A harvester head carries its own chain oil in a small sheet tank. We need its upper end, which also carries the oil pump.

- The tank's wall is 3 mm aluminium, 260 mm wide and 150 mm deep outside. The two corners away from the back are cut off by 40 mm, and its bends have an outer radius of 7 mm. A flat plate closes the back.
- The pump weighs 0.7 kg. It screws into a neck 36 mm in diameter and sucks through a straight tube.
- In work the head tilts until the tank's back becomes its lowest side. The pump must still find oil.
- Oil-tight, no pressure, constant shaking.
- 60 a year.

The pump's place is the real choice here. When the head lies down, the oil collects against the back, so the neck's hole sits close to it: its centre is 26 mm from the back edge, and the straight tube below then finds oil until it stands only about 25 mm deep. The hole lies 70 mm to one side of the middle. About 8 mm of sheet remains between it and the back edge, enough for both welds.

The plate is 3 mm aluminium 5052-H32, like the wall, so the seam joins equal thicknesses of a metal that welds well. It is laser-cut flat to the tank's outside, with the same cut corners and 7 mm radii, and lies on the wall's end. The hole is 36.4 mm, so the neck can pass through and be welded all round.

CAD program (CadQuery, mm):

```python
"""Oil tank top."""

import cadquery as cq

SKIN = 3
WELD_GAP = 0.4  # a cut hole is this much wider than the boss welded into it
OIL_W = 260
OIL_D = 150
OIL_PUMP = (-70, 26)


def tank_section(w, d, corner):
    """A tank's wall, from its back round its chamfered face (across, out)."""
    return [(w / 2, 0), (w / 2, d - corner), (w / 2 - corner, d), (corner - w / 2, d), (-w / 2, d - corner), (-w / 2, 0)]


w = OIL_W
d = OIL_D
corner = 40

result = (
    cq.Workplane("XY")
    .polyline(tank_section(w, d, corner))
    .close()
    .extrude(SKIN)
    .edges("|Z and (not <Y)")
    .fillet(7)
    .faces(">Z")
    .workplane(origin=(0, 0, SKIN))
    .pushPoints([OIL_PUMP])
    .hole(36 + WELD_GAP)
)
```
